- The middle deck of a small folding drone: upper bearing for four arms, which it also holds open or folded, and carrier of two circuit boards.
- Datum: body centre, floor under the feet; nose toward -y; mm.
- Outline: hollow-sided square. Waist 16.8 and corner flats 28.6 on the shell at z 19; 17.1 and 28.9 under the canopy at z 24.
- Hubs 24 out on the diagonals, arms 6.6 wide: top z 21.9, journal 3.8 up to z 24.2, beside it a key of radius 3.6 from 90° to 250°, anticlockwise from the open arm. Swing 110° anticlockwise, with a stop each way. Notches at 225° and 115°, floor radius 3.35. Hold 65 N mm open.
- Screws at (±8, ±14.4): 3.1 spigots end at z 22.4 below, 3.1 bosses at z 23.4 above.
- Flight board underside z 24.2; screws at ±(12.3, -4.4), 1.2 holes at (13.2, 5.6) and (-3.3, -10.7).
- Wi-Fi module 18 x 16 x 2, 0.7 W, beneath that board; cell foam bears at z 20.1.
- Slide switch, 8.5 along y and 3.5 along x, hangs from the flight board at (-13.2, -3.6) down to z 20.5; its lever, 1.5 wide with 2 of travel along y, comes out through the -x flank.
- Through the deck pass the battery socket, 6.2 x 3, on its lead from the flight board at (1.4, 12.2) and (3.8, 12.2), the camera's ribbon at (0, -12.9) and the Wi-Fi aerial at (-4.7, -14.8).
- 200,000 yearly.

ABS, injection moulded, so that bearings, springs, tray and posts come in one piece. The deck is 1 mm thick and doubles to 2 mm round each 4.0 mm bearing.

The key needs 160° + 110° = 270° of slot, whose ends are the stops. That leaves only a quarter of the bearing's wall. The detent therefore lies opposite, and its push seats the journal on that quarter.

Each detent is a leaf 7.8 mm long and 3.7 mm tall, tapering from 1.5 to 1.05 mm. Its nose has an 80° flank to hold the arm open and a 45° back. The 65 N mm has to be tested.

The module lies in a tray whose underside, at z 20.1, backs the cell's foam. All four tray walls are open for air. Two pegs place the flight board and two screw posts hold it. At each body screw a 1 mm web is clamped between spigot and boss.

CAD program (CadQuery, mm):

```python
"""Frame."""

import math
import cadquery as cq

HINGE_R = 24  # centre to each fold axis
FOLD = 110  # degrees, anticlockwise from above
CORNERS = {"front left": 225, "front right": 315, "rear right": 45, "rear left": 135}
WAIST = 17.1  # centre to the middle of a hollow side
HOLLOW_R = 29
TIP = 28.9  # centre to a corner's flat
TIP_R = 2.6
WALL = 0.95
LEAN = 3  # draft of the black flanks, which are narrowest at their seam
DRAFT = 1
CORE_DRAFT = 0.75
PLAY = 0.1  # a side, between mouldings
ROOT_R = 0.3  # inside corners
EDGE = 0.3  # broken edges and lead-ins
Z_BOTTOM = 13.8
Z_SEAM = 19
Z_DECK = 22
Z_DECK_TOP = 23
Z_RIM = 24
SEAM_INSET = (Z_SEAM - Z_BOTTOM) * math.tan(math.radians(LEAN))
WALL_END = 12.4  # a flank runs from here, beside one hub, to the next arm's window
WINDOW_LOW, WINDOW_HIGH = -2.6, -6.8  # the window's slanted end, at the seam and at the deck
PILOT_D, CLEAR_D = 1.1, 1.6
BOARD_PILOT_L = 3.4
BODY_SCREWS = [(sx * 8, sy * 14.4) for sy in (-1, 1) for sx in (-1, 1)]
BOSS_D = 3.1  # the wells' spigots and the canopy's bosses: each screw clamps a web of the frame between the two
Z_SPIGOT = 22.4
Z_BOSS = 23.4
Z_PAD = 23.9
PAD_D = 6.2
ARM_W = 6.6
JOURNAL_R = 1.9
BEARING_R = 4.6  # the deck is raised to the rim round it
KEY_R, KEY_FROM, KEY_TO = 3.6, 90, 250  # above: this sector of the hub runs on up through a slot in the deck
NIB_AT, NIB_D, NIB_L = 4.6, 1.3, 1.2  # under the deck, just behind the folded arm
DETENT_AT = 225  # degrees from the open arm
NOTCH_R = 3.35
HOLD_FLANK = 80
LEAF_L, LEAF_ROOT_T, LEAF_TIP_T = 7.8, 1.5, 1.05
LEAF_GAP = 0.9  # behind its root, where the slots end round
LEAF_ROOT_R, LEAF_TIP_R, LEAF_END = 5, 3.9, 0.5  # its face, from the fold axis, and its end
LEAF_SET = 0.25  # the free nose stands this much inside the notch's floor; the pivot's play takes 0.1 of it
NOSE_AT, NOSE_FLAT = -0.35, 0.25  # the foot of its steep flank, along the leaf
Z_LEAF, Z_LEAF_TOP = 19.9, 23.6
BOARD_T = 0.8
Z_BOARD = 24.2
BOARD_SCREWS = [(-12.3, 4.4), (12.3, -4.4)]
BOARD_PEGS = [(13.2, 5.6), (-3.3, -10.7)]
PEG_D = 1
POST_D = 2
BOARD_BOSS_D = 3.2
SWITCH_AT = (-13.2, -3.6)
SWITCH_L = 8.5
SWITCH_H = 3.5
LEVER_W = 1.5
SWITCH_TRAVEL = 2
SUPPLY_SLOT = (-1.4, 5.2, 10.2, 14)  # in the deck, which the socket passes
WIFI_L = 18
WIFI_W = 16
Z_TRAY, Z_TRAY_FLOOR = 20.1, 21.2
TRAY_X, TRAY_Y = WIFI_L / 2 + 0.3, WIFI_W / 2 + 0.3
TRAY_VENT_X, TRAY_VENT_Y, TRAY_VENT_W = 6, (-2.5, 5.5), 2.2
RIBBON_SLOT = (-5.15, 5.15, -15.3, -11.9)
Z_SWITCH_SLOT = 21.1


def level(z):
    return cq.Workplane("XY", origin=(0, 0, z))


def tan(degrees):
    return math.tan(math.radians(degrees))


def polar(r, degrees):
    return r * math.cos(math.radians(degrees)), r * math.sin(math.radians(degrees))


def turn(degrees):
    return cq.Location((0, 0, 0), (0, 0, 1), degrees)


def hinge(corner):
    """The fold axis on the floor, with x along the open arm."""
    return turn(CORNERS[corner]) * cq.Location((HINGE_R, 0, 0))


def level_at(place, z):
    """A workplane at a hinge or detent."""
    return cq.Workplane(cq.Plane(place * cq.Location((0, 0, z))))


HINGES = [hinge(corner) for corner in CORNERS]
DETENTS = [place * turn(DETENT_AT) for place in HINGES]  # x through the nose, y from the leaf's root to its tip


def plan(inset=0.0, waist=WAIST, tip=TIP, tip_r=TIP_R):
    """The body's outline: a square with hollow sides and blunt corners."""
    hollows = [turn(90 * side) * cq.Location((waist + HOLLOW_R, 0, 0)) for side in range(4)]
    return (
        cq.Sketch()
        .rect(2 * (tip - inset), 2 * (tip - inset), angle=45)
        .push(hollows)
        .circle(HOLLOW_R + inset, mode="s")
        .reset()
        .vertices()
        .fillet(tip_r - inset)
    )


def panel(x0, x1, y0, y1, corner=0.0):
    """A rectangle by its edges."""
    outline = cq.Sketch().push([((x0 + x1) / 2, (y0 + y1) / 2)]).rect(abs(x1 - x0), abs(y1 - y0)).reset()
    if corner:
        outline = outline.vertices().fillet(corner).reset()
    return outline


def room(mouth, z, depth, draft):
    """A moulded hollow, from its mouth to a floor with round corners."""
    hollow = (
        cq.Workplane("XY")
        .placeSketch(mouth)
        .extrude(abs(depth), taper=draft)
        .faces(">Z")
        .edges()
        .fillet(ROOT_R)
    )
    if depth < 0:
        hollow = hollow.mirror("XY")
    return hollow.translate((0, 0, z))


def leaf_outline():
    """The detent's leaf as moulded."""
    r = NOTCH_R - LEAF_SET
    neck = NOSE_AT - (LEAF_TIP_R - r) / tan(HOLD_FLANK)
    return [
        (r + LEAF_END - NOSE_AT - NOSE_FLAT, LEAF_END),
        (r, NOSE_AT + NOSE_FLAT),
        (r, NOSE_AT),
        (LEAF_TIP_R, neck),
        (LEAF_ROOT_R, -LEAF_L),
        (LEAF_ROOT_R + LEAF_ROOT_T, -LEAF_L),
        (LEAF_TIP_R + LEAF_TIP_T, neck),
        (LEAF_TIP_R + LEAF_TIP_T / 2, LEAF_END),
    ]


def leaf_window(place):
    """The opening in the deck that the leaf swings in."""
    near, back, end = NOTCH_R - LEAF_SET - 0.15, LEAF_ROOT_R + LEAF_ROOT_T, LEAF_END + 0.6
    outline = [
        (near, end),
        (near - 0.6, -near),
        (near, -near - 0.6),
        (near, -LEAF_L),
        (back + LEAF_GAP, -LEAF_L),
        (back + 0.15, -LEAF_L / 2),
        (back + 0.15, LEAF_END + 0.15),
        (LEAF_ROOT_R, end),
    ]
    slot_ends = (
        level_at(place, Z_LEAF)
        .pushPoints([(LEAF_ROOT_R - LEAF_GAP / 2, -LEAF_L), (back + LEAF_GAP / 2, -LEAF_L)])
        .circle(LEAF_GAP / 2)
        .extrude(Z_RIM - Z_LEAF)
    )
    return level_at(place, Z_LEAF).polyline(outline).close().extrude(Z_RIM - Z_LEAF).union(slot_ends)


def tray_vents():
    """Openings in two walls of the module's tray: air from the arms' windows passes over the module."""
    return (
        level(Z_TRAY)
        .placeSketch(
            panel(-TRAY_VENT_X, TRAY_VENT_X, TRAY_Y + WALL - TRAY_VENT_W, TRAY_Y + WALL),
            panel(TRAY_X + WALL - TRAY_VENT_W, TRAY_X + WALL, *TRAY_VENT_Y),
        )
        .extrude(Z_RIM - Z_TRAY)
    )


def switch_notch():
    x, y = SWITCH_AT
    half = (LEVER_W + SWITCH_TRAVEL + 1) / 2
    return panel(-TIP, x, y - half, y + half)


frame = (
    cq.Workplane("XY")
    .placeSketch(plan())
    .extrude(Z_RIM - Z_SEAM, taper=LEAN)
    .mirror("XY")
    .translate((0, 0, Z_RIM))
)
frame = frame.cut(room(plan(SEAM_INSET + WALL), Z_SEAM, Z_DECK - Z_SEAM, CORE_DRAFT))
frame = frame.cut(room(plan(WALL), Z_RIM, Z_DECK_TOP - Z_RIM, LEAN))
window = (
    cq.Workplane("XZ", origin=(0, -WALL_END, 0))
    .polyline([(-TIP, Z_SEAM), (WINDOW_LOW, Z_SEAM), (WINDOW_HIGH, Z_DECK), (-TIP, Z_DECK)])
    .close()
    .extrude(TIP)
)
for side in range(4):  # the windows that the arms swing in
    frame = frame.cut(window.rotate((0, 0, 0), (0, 0, 1), 90 * side))

# hinges: the bearing with the key's slot, and the nib
for place in HINGES:
    frame = frame.union(level_at(place, Z_DECK_TOP).circle(BEARING_R).extrude(Z_RIM - Z_DECK_TOP))
    frame = frame.cut(level_at(place, Z_DECK).circle(JOURNAL_R + PLAY).extrude(Z_RIM - Z_DECK))
    key_slot = (
        level_at(place, Z_DECK)
        .moveTo(0, 0)
        .lineTo(*polar(KEY_R + PLAY, KEY_FROM))
        .threePointArc(
            polar(KEY_R + PLAY, (KEY_FROM + KEY_TO + FOLD) / 2),
            polar(KEY_R + PLAY, KEY_TO + FOLD),
        )
        .close()
        .extrude(Z_RIM - Z_DECK)
    )
    frame = frame.cut(key_slot)
    lead_in = cq.Solid.makeCone(JOURNAL_R + PLAY + EDGE, JOURNAL_R + PLAY, EDGE)
    frame = frame.cut(cq.Workplane(obj=lead_in.moved(place * cq.Location((0, 0, Z_DECK)))))
    nib = cq.Solid.makeCone(NIB_D / 2 - 0.25, NIB_D / 2, NIB_L)
    nib_place = place * turn(FOLD) * cq.Location((NIB_AT, (ARM_W + NIB_D) / 2 + PLAY, Z_DECK - NIB_L))
    frame = frame.union(cq.Workplane(obj=nib.moved(nib_place)))

# eyes for the body screws
frame = frame.union(level(Z_DECK_TOP).pushPoints(BODY_SCREWS).circle(PAD_D / 2).extrude(Z_PAD - Z_DECK_TOP))

# detents: each leaf stands out from a block at a corner of the tray
frame = frame.union(
    level(Z_TRAY)
    .placeSketch(panel(-TRAY_X - WALL, TRAY_X + WALL, -TRAY_Y - WALL, TRAY_Y + WALL, 1.4))
    .extrude(Z_DECK - Z_TRAY)
)
for place in DETENTS:
    block = (
        level_at(place * cq.Location((LEAF_ROOT_R, -LEAF_L, 0)), Z_LEAF)
        .polyline([(0, 0), (0.5, -1.8), (3, -1.8), (3, 0)])
        .close()
        .extrude(Z_LEAF_TOP - Z_LEAF)
    )
    leaf = level_at(place, Z_LEAF).polyline(leaf_outline()).close().extrude(Z_LEAF_TOP - Z_LEAF)
    frame = frame.union(block).cut(leaf_window(place)).union(leaf)

# tray of the Wi-Fi module, and the board's posts
frame = frame.cut(room(panel(-TRAY_X, TRAY_X, -TRAY_Y, TRAY_Y, 0.5), Z_RIM, Z_TRAY_FLOOR - Z_RIM, DRAFT))
for angle in (0, 180):
    frame = frame.cut(tray_vents().rotate((0, 0, 0), (0, 0, 1), angle))
frame = frame.union(level(Z_TRAY).pushPoints(BOARD_SCREWS).circle(BOARD_BOSS_D / 2).extrude(Z_BOARD - Z_TRAY))
for x, y in BOARD_SCREWS:
    web = panel(math.copysign(TRAY_X + WALL / 2, x), x, y - 1, y + 1)
    frame = frame.union(level(Z_TRAY).placeSketch(web).extrude(Z_DECK - Z_TRAY))
frame = (
    frame.copyWorkplane(level(Z_BOARD))
    .pushPoints(BOARD_SCREWS)
    .cskHole(PILOT_D, CLEAR_D, 82, BOARD_PILOT_L)
)
frame = frame.union(level(Z_DECK_TOP).pushPoints(BOARD_PEGS).circle(POST_D / 2).extrude(Z_BOARD - Z_DECK_TOP))
frame = frame.union(level(Z_BOARD).pushPoints(BOARD_PEGS).circle(PEG_D / 2).extrude(BOARD_T))
for x, y in BOARD_PEGS:
    peg_end = cq.Solid.makeCone(PEG_D / 2, PEG_D / 2 - 0.2, 0.3)
    frame = frame.union(cq.Workplane(obj=peg_end.moved(cq.Location((x, y, Z_BOARD + BOARD_T)))))

# holes for the body screws, and openings for supply lead, ribbon and switch
frame = (
    frame.copyWorkplane(level(Z_PAD))
    .pushPoints(BODY_SCREWS)
    .cboreHole(CLEAR_D + 2 * PLAY, BOSS_D + 2 * PLAY, Z_PAD - Z_BOSS, Z_PAD - Z_DECK)
)
for x, y in BODY_SCREWS:
    socket = cq.Solid.makeCone(BOSS_D / 2 + 2 * PLAY, BOSS_D / 2 + PLAY, Z_SPIGOT - Z_DECK)
    frame = frame.cut(cq.Workplane(obj=socket.moved(cq.Location((x, y, Z_DECK)))))
switch_slot = (
    cq.Sketch()
    .push([SWITCH_AT])
    .rect(SWITCH_H + 0.5, SWITCH_L + 0.5)
    .reset()
    .vertices()
    .fillet(0.3)
    .reset()
)
frame = frame.cut(
    level(Z_DECK)
    .placeSketch(panel(*SUPPLY_SLOT, 0.5), panel(*RIBBON_SLOT, 0.5), switch_slot)
    .extrude(Z_RIM - Z_DECK)
)
frame = frame.cut(level(Z_SWITCH_SLOT).placeSketch(switch_notch()).extrude(Z_RIM - Z_SWITCH_SLOT))

result = frame
```
